In a camera slider a bracket hangs the ball nut under the carriage. If nut and screw differ in height, the screw binds at the ends of the travel. A spacer between bracket and carriage takes up that difference.

- Nominal gap: 1 mm, to be matched at assembly in steps of 0.05 mm, and again as the carriage's slides wear.
- Bracket top: two lands, each 11.5 × 44 mm, with a 15 mm channel between them; 38 mm over both. Both lands must end at one height.
- Origin at the middle of the bracket: M5 screws at (±13.5, ±17) mm, 4 mm dowels at (±13.5, 0).
- Pocket in the carriage: 41 × 55 mm with 4.5 mm corner radii.
- The dowels take the thrust; the spacer is only clamped.
- Made for 40 sliders a year, one in each.

Loose shims of several thicknesses would have to be stocked and stacked on both lands. I use laminated stainless stock instead, 1 mm thick in 0.05 mm leaves. The fitter peels it until the screw runs free, and can peel it again when the slides have worn. Peeling serves only a gap of up to 1 mm; for a wider one the fitter adds whole leaves from a spare shim.

One piece, 38 × 47 mm, spans the channel, so both lands always get the same thickness. It leaves 1.5 mm at each side of the pocket and 4 mm at each end. Its 2 mm corners clear the pocket's radii.

The four screw holes are 5.5 mm and the two dowel holes 4.5 mm. They only clear what passes through, because the shim carries no thrust. The part is flat, but a laser would weld the leaves together at the cut edges, and they would no longer peel. So outline and holes are milled with the stock clamped between two plates, which needs no die either.

The part in CadQuery (millimetres):

```python
"""Shim. Laminated of 0.05 leaves, which are peeled off or added until the nut runs free at the drive end, and again as the slides wear; drawn as one sheet"""

import cadquery as cq

CLEAR = {3: 3.4, 4: 4.5, 5: 5.5, 6: 6.6}
NUT_L = 57
NUT_FLANGE_T = 10
CARRIER_L = NUT_L - NUT_FLANGE_T
YOKE_W = 38
YOKE_AT = 13.5
YOKE_SCREWS_AT = 17
SHIM_T = 1
YOKE_SCREWS = [(sx * YOKE_AT, sy * YOKE_SCREWS_AT) for sx in (-1, 1) for sy in (-1, 1)]
DOWELS = [(-YOKE_AT, 0), (YOKE_AT, 0)]

shim = (
    cq.Workplane("XY")
    .rect(YOKE_W, CARRIER_L)
    .extrude(SHIM_T)
    .edges("|Z")
    .fillet(2)
    .faces(">Z")
    .workplane(origin=(0, 0, SHIM_T))
    .pushPoints(YOKE_SCREWS)
    .hole(CLEAR[5])
    .faces(">Z")
    .workplane(origin=(0, 0, SHIM_T))
    .pushPoints(DOWELS)
    .hole(CLEAR[4])
)

result = shim
```
